A 0.59 kg battery pack stands on top of a 48 mm wide channel in a desk robot. Two identical clips, one on each side face and turned half a turn to each other, must keep it there. Each also stops one end of the pack.

From the centre of a 14 mm hole in the channel's side face:
- Threadless 3.2 mm holes lie 6.1 mm either side and 14.8 mm up.
- The pack's base is 24 mm up. It is 116 mm long, centred, 46.4 mm wide and 43 mm high. Its end cells are round; their outermost points lie 12.4 mm in from the side face.
- A foam strip, 36 × 15 × 3 mm, goes between clip and pack top and should be squeezed by 1 mm.
- A deck lies 72 mm up.
- One clip carries a fuse holder by an M3 eye, 38 mm toward the stopped end and 38 mm up.

Shock: 60 N upward or lengthwise. Indoors. Make 2,000 a year.

The clip must hold the pack down and stop one end, so it is one 2 mm sheet with two lips: one over the top, one on a side arm round the end. 5052-H32 bends at a 2 mm inside radius without cracking. It is laser-cut, bent twice, tumbled and anodised.

The top lip's inner face is 69 mm up. The pack top is at 67 mm, so the 3 mm foam is left 2 mm. Packs vary, so the two screw holes are slots with 1.5 mm of travel that set the squeeze. With its lip at 69 mm the clip clears the deck by 1 mm. From there the slots let it go 1 mm down but only 0.5 mm up: with 1 mm up, and 0.3 mm more by the screws' play, it could rise 0.3 mm into the deck. A clip set level now stays at least 1 − 0.5 − 0.3 = 0.2 mm off the deck.

The end lip stands 58.5 mm from the centre, 0.5 mm off the pack. Both lips reach 20 mm, past the end cell's outermost point. With 60 N there, the arm at the fuse holder's hole sees 60 × 13.4 / 15.7 mm³ = 51 MPa.

The upright repeats the kit's hole pattern without its two level slots, which would weaken it. At its narrowest section, all 60 N on one top lip gives 60 × 11 / 16.5 mm³ = 40 MPa.

CAD program (CadQuery, mm):

```python
"""Battery clip. An upright on the channel's flange (z = 0 outside, y = 0 at the flange's middle), a lip over the pack, and a stop at its end; the two clips stop it both ways."""

import math
import cadquery as cq

PITCH = 48
HALF = PITCH / 2
BIG_HOLE = 14
SMALL_HOLE = 3.2
RAY_FROM, RAY_TO = 11, 16
RAY_ANGLES = [45 * k for k in range(8)]
DOT_ANGLES = [22.5 + 45 * k for k in range(8)]
DOT_LONG, DOT_SHORT = RAY_TO * math.cos(math.radians(22.5)), RAY_TO * math.sin(math.radians(22.5))
CORNER = 2
M3_CLEAR = 3.4
CELL_D = 23.2
CELL_HEIGHT = 43
CLIP_WIDTH, CLIP_THICK, CLIP_BEND, CLIP_LIP, CLIP_SETTING = 40, 2, 2, 20, (0.5, 1)  # the slots set the pad's squeeze: the clip's travel up, short of the deck, and down
PAD, PAD_SQUEEZE = (CLIP_WIDTH - 4, 15, 3), 1
CLIP_RISE = HALF + CELL_HEIGHT + PAD[2] - PAD_SQUEEZE
CLIP_SCREWS, CLIP_ROSETTE = [(side * DOT_SHORT, DOT_LONG) for side in (-1, 1)], 40
CLIP_ARM, CLIP_STOP = (33, 60), 2.5 * CELL_D + 0.5  # an arm along the pack, bent round its end
MAIN_FUSE_SCREW = (-38, 38)


def polar(radius, angle):
    return radius * math.cos(math.radians(angle)), radius * math.sin(math.radians(angle))


def rosette(plane, rays=RAY_ANGLES, dots=DOT_ANGLES):
    """The system's hole pattern: a bearing hole, radial slots and screw holes."""
    sketch = plane.circle(BIG_HOLE / 2)
    for angle in rays:
        sketch = sketch.pushPoints([polar((RAY_FROM + RAY_TO) / 2, angle)]).slot2D(RAY_TO - RAY_FROM + SMALL_HOLE, SMALL_HOLE, angle)
    return sketch.pushPoints([polar(RAY_TO, angle) for angle in dots]).circle(SMALL_HOLE / 2)


def clip_holes():
    """Two setting slots, a rosette without the level rays, which would weaken the upright, and the fuse holder's hole."""
    up, down = CLIP_SETTING
    slots = (
        cq.Workplane("XY")
        .pushPoints([(x, y + (down - up) / 2) for x, y in CLIP_SCREWS])
        .slot2D(up + down + M3_CLEAR, M3_CLEAR, 90)
        .extrude(CLIP_THICK)
    )
    pattern = rosette(
        cq.Workplane("XY", origin=(0, CLIP_ROSETTE, 0)), [angle for angle in RAY_ANGLES if angle % 180]
    ).extrude(CLIP_THICK)
    fuse = cq.Workplane("XY").pushPoints([MAIN_FUSE_SCREW]).circle(M3_CLEAR / 2).extrude(CLIP_THICK)
    return slots, pattern, fuse


def clip_section(plane, reach):
    """A leg that turns up into a lip, whose inner face lies at this reach."""
    outer, bend = reach + CLIP_THICK, CLIP_BEND + CLIP_THICK
    return (
        plane.moveTo(0, 0)
        .lineTo(outer - bend, 0)
        .tangentArcPoint((outer, bend), relative=False)
        .lineTo(outer, CLIP_LIP)
        .lineTo(reach, CLIP_LIP)
        .lineTo(reach, bend)
        .tangentArcPoint((reach - CLIP_BEND, CLIP_THICK), relative=False)
        .lineTo(0, CLIP_THICK)
        .close()
    )


upright = clip_section(cq.Workplane("YZ"), CLIP_RISE).extrude(CLIP_WIDTH / 2, both=True)
arm_plane = cq.Plane(origin=(0, CLIP_ARM[0], 0), xDir=(-1, 0, 0), normal=(0, 1, 0))
arm = clip_section(cq.Workplane(arm_plane), CLIP_STOP).extrude(CLIP_ARM[1] - CLIP_ARM[0])

part = (
    upright.union(arm)
    .edges()
    .filter(lambda e: abs(e.Length() - CLIP_THICK) < 0.01 and (e.Center().y < 0.01 or e.Center().z > CLIP_LIP - 0.01))
    .fillet(CORNER)
)
for holes in clip_holes():
    part = part.cut(holes)

result = part
```
